A television mount has folding arms that swing on upright pivots. This is the outer link, between the elbow and the plate behind the screen.

Datum: the head pivot, with heights from the arm's middle.
- Elbow pivot 167 mm away, parallel.
- At each pivot a steel sleeve 12.7 mm in diameter passes through the arm: one pressed in at the head, one welded at the elbow.
- The head fork is 31.6 mm between plates. Bearing flanges of 1.2 mm go above and below the arm, with 0.6 mm of play in all.
- A plate stands 14.6 mm in front of the head pivot; the arm swings past it.
- Worst load: 441 N downwards, 96.5 mm beyond the head pivot, all on one arm. It must not yield.
- Dry rooms, black, light, low cost.
- 200,000 a year.

The load bends the arm most at the elbow: 441 N x (167 + 96.5) mm is 116 N m with the arm straight ahead.

A box section suits this, and bought tube needs no forming tool. I use S355, 28.6 mm high, 19.05 mm wide and 1.5 mm in the wall. The height fills the fork less its flanges and play. The sleeve holes take most of the top and bottom walls, leaving about 480 mm³ of section modulus. The stress there is 240 MPa, against a yield of 355.

The tube is sawn square and both holes are drilled in one jig setting, which keeps the pivots parallel. The holes are 12.6 mm, for a press fit on the 12.7 mm sleeves.

Each end runs 10 mm past its pivot. The head end's corners then sweep a radius of 13.8 mm and miss the plate by 0.8 mm. Powder coat goes on after the elbow sleeve is welded.

The model, in CadQuery:

```python
"""Front arm."""

import cadquery as cq

ARM_W, ARM_H, ARM_R = 19.05, 28.575, 2.5
ARM_END = 10
WALL_X, HEAD_X = 80, 30  # wall and head pivots, sideways from the middle of the whole mount
REAR_L = 117  # the inner link, from wall pivot to elbow
FRONT_L = REAR_L + WALL_X - HEAD_X  # so that the inner and outer links fold flat
ARM_WALL = 1.5
SLEEVE_HOLE = 12.6
length = FRONT_L
heel = ARM_END

tube = (
    cq.Workplane("YZ", origin=(-heel, 0, 0))
    .rect(ARM_W, ARM_H)
    .extrude(heel + length + ARM_END)
    .edges("|X")
    .fillet(ARM_R)
    .faces("<X or >X")
    .shell(-ARM_WALL)
)
holes = (
    cq.Workplane("XY")
    .pushPoints([(0, 0), (length, 0)])
    .circle(SLEEVE_HOLE / 2)
    .extrude(ARM_H, both=True)
)

result = tube.cut(holes)
```
